Inside a foam drone wing, a round sleeve carries bending near the body and a carbon strip carries it further out. Where the sleeve ends, something must hand the load from one to the other. That is your piece; there is one in each wing, 800 a year.

Sizes in mm; y aft from the trailing edge, z up from the wing's flat underside. The sleeve is 13.0 in diameter, square to the piece, at y -195, z 9.5. The strip is 8 high and 2 thick, stands on the underside at y -211.6 and is swept 16.6° from the sleeve's direction. In a 5 g pull-up it presses upward with 40 N.

The piece goes into the foam from below, together with the sleeve, and is glued. The wing is at least 24 thick here. It stays dry under the covering film.

The strip pushes up and the sleeve must hold it down, only 17 mm away. A small upright plate with a hole for one and a notch for the other does that directly.

I take 4 mm birch plywood, laser-cut. The strip bears on the notch's roof over about 2 × 4 mm: 40 N / 8 mm² = 5 MPa, which plywood stands on edge.

The notch opens downward, so lift presses the strip into its seat and does not rely on glue. It is 8 mm high and 3.3 mm wide; the extra width lets the swept strip cross the plate's thickness.

The sleeve's hole is 13.1 mm, for a glued fit, with 8 mm of wood between it and the notch. The plate is 50 mm long and 20 mm high. It stays inside the wing's thickness. Under the sleeve, where the load presses, 3 mm of wood remain: 40 / (2 × 3 × 4) = 1.7 MPa in shear.

The strip's seat needs no glue, but the sleeve's hole does. The strip pushes 16.6 mm to one side of the sleeve and so turns the plate round it, with 40 × 16.6 = 664 N mm, which a round hole can't stop. The glue sees 664 / (π × 13 × 4 × 6.5) = 0.6 MPa in shear, which epoxy on wood carries if it is spread all round the hole.

The part in build123d (millimetres):

```python
"""Spar rib. Lift presses the spar into its notch, and it hands the load to the main sleeve.

Drawn lying flat: the wing's y runs along x here, the wing's z along y, and the plate's thickness along z.
"""

from math import atan2, cos, degrees, radians, tan
from build123d import *

SPAN = 1500
BODY_W = 260
PLY, THICK_PLY = 3, 4  # frames and ribs; battery tray, pylon plate and spar ribs
PLAY = 0.2  # round tenons, tubes and pieces that drop into a pocket
FIN_T = 2
CORE_X = BODY_W / 2 + PLY
CORE_L = SPAN / 2 - FIN_T - PLY - CORE_X
ROOT = (360, 34, 9)  # chord, thickness, height of the leading edge
TIP = (120, 14, 5)
SPAR_AT = 0.76
FRONT_SPAR = (2, 8, 634)  # carbon strip: wide, high, long
SPAR_RIB = (208, -228, -178, 20)  # ties the main sleeve's end to the spar: x, from and to y, high
MAIN_JOINER = (-195, 9.5, 12, 700)  # y, height over the wing's underside, diameter, length
SLEEVE_WALL = 0.4


def window(x0, x1, y0, y1, r):
    """A rectangle between two x and two y, with round corners."""
    with BuildSketch() as outline:
        with Locations(((x0 + x1) / 2, (y0 + y1) / 2)):
            RectangleRounded(abs(x1 - x0), abs(y1 - y0), r)
    return outline.sketch


def tapered(x):
    """Chord, thickness and leading-edge height of the wing at x."""
    return [root + (tip - root) * x / CORE_L for root, tip in zip(ROOT, TIP)]


SPAR_SWEEP = degrees(atan2(SPAR_AT * (ROOT[0] - TIP[0]), CORE_L))


def spar_y(x):
    return -SPAR_AT * tapered(x)[0]


def spar_notch(x, thick):
    """The notch for the spar in a rib whose middle lies at x: (y, z)."""
    wide = (FRONT_SPAR[0] + PLAY / 4) / cos(radians(SPAR_SWEEP)) + thick * tan(radians(SPAR_SWEEP))
    with BuildSketch() as notch:
        with Locations((spar_y(x), 0)):
            Rectangle(wide, 2 * FRONT_SPAR[1])
    return notch.sketch


def sleeve_size(joiner):
    """Outside diameter and length of a joiner's sleeve."""
    return joiner[2] + PLAY + 2 * SLEEVE_WALL, joiner[3] / 2 - BODY_W / 2 + 1


def sleeve_hole(joiner):
    """(y, z, diameter) of the hole that carries a sleeve in a rib."""
    return *joiner[:2], sleeve_size(joiner)[0] + PLAY / 2


x, front, back, high = SPAR_RIB
y, z, d = sleeve_hole(MAIN_JOINER)
with BuildPart() as rib:
    with BuildSketch():
        add(window(front, back, 0, high, 1))
        add(spar_notch(x, THICK_PLY), mode=Mode.SUBTRACT)
        with Locations((y, z)):
            Circle(d / 2, mode=Mode.SUBTRACT)
    extrude(amount=THICK_PLY)

result = rib.part
```
